A drive wheel of a 50 kg indoor robot hangs on a trailing arm that rocks about 6° each way on this pin. The pin spans two steel lugs, each 4 mm thick with an 8 mm reamed hole and 33 mm apart, and between them passes through the 32 mm wide arm, which has two bronze bushes of 8 mm bore and 16 mm length. With half the robot on one wheel and the motor at its peak, the arm puts 300 N across the pin and a tilting couple of 15 N m on it; the pin must not turn in the lugs or wander out, and six are needed a year.

The couple sets the size. Over lugs 37 mm apart between their middles it gives 15 / 0.037 = 405 N, and half the cross load adds 150 N. At a bush's middle, 10.5 mm further in, that bends the pin with 5.8 N m. A 7.96 mm shank has a section modulus of 49.5 mm³, so the stress is about 118 MPa, which stainless 303 carries without plating.

The pin is turned from bar. Under its 12 × 2 mm head the first 3.7 mm measure 8.03 mm and press into the first lug, so all turning happens in the bushes. A short taper leads down to 7.96 mm, which slides through the bushes and the second lug. A groove of 6 mm diameter and 0.75 mm width starts 41.2 mm from the head, 0.2 mm beyond the far lug, and takes a standard clip. It lies outside the lugs, so it carries no bending. The end is chamfered 0.5 mm for entry.

The part in build123d (millimetres):

```python
"""Pivot pin."""

from build123d import *

LEAD_IN = 0.5
PIVOT_D = 8
PIVOT_PLAY = 0.04
PIVOT_PRESS = 0.03
PIVOT_HEAD = (12, 2)
CLIP_GROOVE = (6, 0.75)
CLEVIS_T = 4
CLEVIS_GAP = 33


def outline(points, plane=Plane.XY, radius=0):
    with BuildSketch(plane) as sketch:
        Polygon(*points, align=None)
        if radius:
            fillet(sketch.vertices(), radius)
    return sketch.sketch


def turned(profile):
    """Revolves (diameter, z) corners about z."""
    revolve(outline([(d / 2, z) for d, z in profile], Plane.XZ), Axis.Z)


PIVOT_GRIP = CLEVIS_GAP + 2 * CLEVIS_T + 0.2
PIVOT_LENGTH = PIVOT_GRIP + 3.3
PIVOT_NECK = [(PIVOT_HEAD[0], 0), (PIVOT_D + PIVOT_PRESS, 0), (PIVOT_D + PIVOT_PRESS, CLEVIS_T - 0.3), (PIVOT_D - PIVOT_PLAY, CLEVIS_T)]  # pressed into the first lug

d, (groove, wide) = PIVOT_D - PIVOT_PLAY, CLIP_GROOVE  # groove for DIN 6799
with BuildPart() as pin:
    turned([(0, -PIVOT_HEAD[1]), (PIVOT_HEAD[0], -PIVOT_HEAD[1]), *PIVOT_NECK, (d, PIVOT_GRIP), (groove, PIVOT_GRIP), (groove, PIVOT_GRIP + wide),
            (d, PIVOT_GRIP + wide), (d, PIVOT_LENGTH - LEAD_IN), (d - 2 * LEAD_IN, PIVOT_LENGTH), (0, PIVOT_LENGTH)])

result = pin.part
```
